A solid foam-filled tyre cannot be levered over a rim. One side of this robot wheel therefore has to come off, and this is that side.

- Rim: a flat end face from 126 to 142.5 mm diameter, with six M4 threads on a 135 mm circle
- Tyre: its foot sits on a 146 mm seat and stands 2 mm proud of the rim's face; the part must press it flush and hold it
- Side load in a kerb shock: 800 N, which may fall on a sixth of the circumference
- A fixed housing of 52 mm radius passes through the middle
- Wet, salted roads; fitters handle it by hand
- Quantity: 200 a year

A flat ring can do all of this, so I cut it by laser from 5052-H32 sheet, which resists salt well, then tumble the edges and powder coat it.

The outside diameter is 158 mm, which covers the tyre's foot by 6 mm beyond the seat. In a shock only the screws hold the ring back, so it bends like a beam between two of them, 71 mm apart along their circle. With both ends held, the moment at a screw is 800 × 71 / 12 = 4733 N mm. The ring is 18 mm wide there, less one screw hole, which in 3 mm sheet would give 4733 / (13.5 × 3² / 6) = 234 MPa. The sheet yields at about 190 MPa, so a 3 mm ring is too weak and would yield at the screws. I therefore make it 4 mm thick: that brings the stress down to 4733 / (13.5 × 4² / 6) = 131 MPa, and leaves room for the twist that the foot adds by pushing outside the screw circle.

The bore is 122 mm. It clears the fixed housing by 9 mm and leaves 4 mm of metal inside the screw holes. Six 4.5 mm holes match the rim. Tightening the screws draws the ring down onto the rim's face and squeezes the foot by its 2 mm, so the metal faces set the squeeze and not the fitter.

CAD program (CadQuery, mm):

```python
"""Rim flange."""

import cadquery as cq

CLEAR = {2.5: 2.9, 3: 3.4, 4: 4.5, 5: 5.5, 6: 6.6, 8: 9}
RIM_D = 158
RIM_BARREL_D, RIM_FLANGE_T, RIM_FLANGE_PCD, RIM_FLANGE_SCREWS = 126, 4, 135, 6  # the inboard flange comes off for the tyre


result = (
    cq.Workplane("XY")
    .circle(RIM_D / 2)
    .circle((RIM_BARREL_D - 4) / 2)
    .polarArray(RIM_FLANGE_PCD / 2, 45, 360, RIM_FLANGE_SCREWS)
    .circle(CLEAR[4] / 2)
    .extrude(RIM_FLANGE_T)
)
```
